A row of graphite electrode ears is clamped along two rods with conducting blocks between the ears. Two blocks in each row must also act as its springs; this is that block.

- Fits between two flat ears 24.5 mm apart, each 35 mm high and reaching 42 mm along the block.
- Two 8 mm rods pass through square to the ears, 22 mm apart, 10 mm from one long edge of the ears.
- Clamp force: 300 N, shared by the rods.
- One rod is alumina. Between 20 and 550 °C its length and the row's can differ by 0.05 mm, and the row must stay tight and conducting.
- Exposed to vacuum, silane, ammonia plasma and hydrofluoric acid; no metal.
- Yearly need: 8,000.

A solid graphite block would hardly yield, and a metal spring is barred, so the block itself is made to bend. It is milled from purified isostatic graphite, 24.5 x 42 x 35 mm, with 8.4 mm rod holes and ground contact faces.

Two 1 mm slits, each 25 mm deep, are sawn from opposite faces, 5.25 mm either side of the middle. The force then follows an S-shaped path and current still has solid graphite all the way. Both slits are open at their ends, so a saw can run straight through. Each stops in a 3 mm hole that blunts the notch.

The worse ligament is 8.5 mm thick and 20.75 mm from the rod line: 300 x 20.75 / (42 x 8.5² / 6) = 12 MPa. The leg beside its hole, 5.5 mm thick, sees about 20 MPa, against 38 MPa in tension. Travel is estimated at 0.16 mm if the ends can tilt. That needs a test, as stiffer neighbours would reduce it.

The model, in build123d:

```python
"""Slit block. Two slits from opposite faces make it the spring of its row."""

from build123d import *

PLATE_T = 2.5
GAP = 11
PITCH = PLATE_T + GAP
EDGE = 10
EAR_H = 35
ROW_STEP = 105
LOWER, UPPER = EAR_H / 2, EAR_H / 2 + ROW_STEP  # middles of the two rows of ears
ROD_STEP = 22
ROD_HOLE = 8.4
BLOCK_L = ROD_STEP + 2 * EDGE
BLOCK_R = 3
BLOCK_W, WIDE_W, FOOT_W = (n * PITCH - PLATE_T for n in (2, 4, 6))
ROD_Z = {LOWER: EDGE - EAR_H / 2, UPPER: EAR_H / 2 - EDGE}
SLIT_W, SLIT_L, SLIT_X, RELIEF_D = 1, 25, 5.25, 3


def block(width, radius, row):
    """What all blocks share: a rounded bar along x, on the two rods of its row."""
    with BuildPart() as piece:
        with BuildSketch(Plane.YZ):
            RectangleRounded(BLOCK_L, EAR_H, radius)
            with Locations((0, ROD_Z[row])), GridLocations(ROD_STEP, 0, 2, 1):
                Circle(ROD_HOLE / 2, mode=Mode.SUBTRACT)
        extrude(amount=width / 2, both=True)
    return piece.part


def make_plain_block():
    return block(BLOCK_W, BLOCK_R, LOWER)


with BuildPart() as piece:
    add(make_plain_block())
    with BuildSketch(Plane.XZ):
        for side in (-1, 1):
            with Locations((side * SLIT_X, side * (SLIT_L - EAR_H) / 2)):
                Rectangle(SLIT_W, SLIT_L)
            with Locations((side * SLIT_X, side * (SLIT_L - EAR_H / 2))):
                Circle(RELIEF_D / 2)
    extrude(amount=BLOCK_L / 2, both=True, mode=Mode.SUBTRACT)

result = piece.part
```
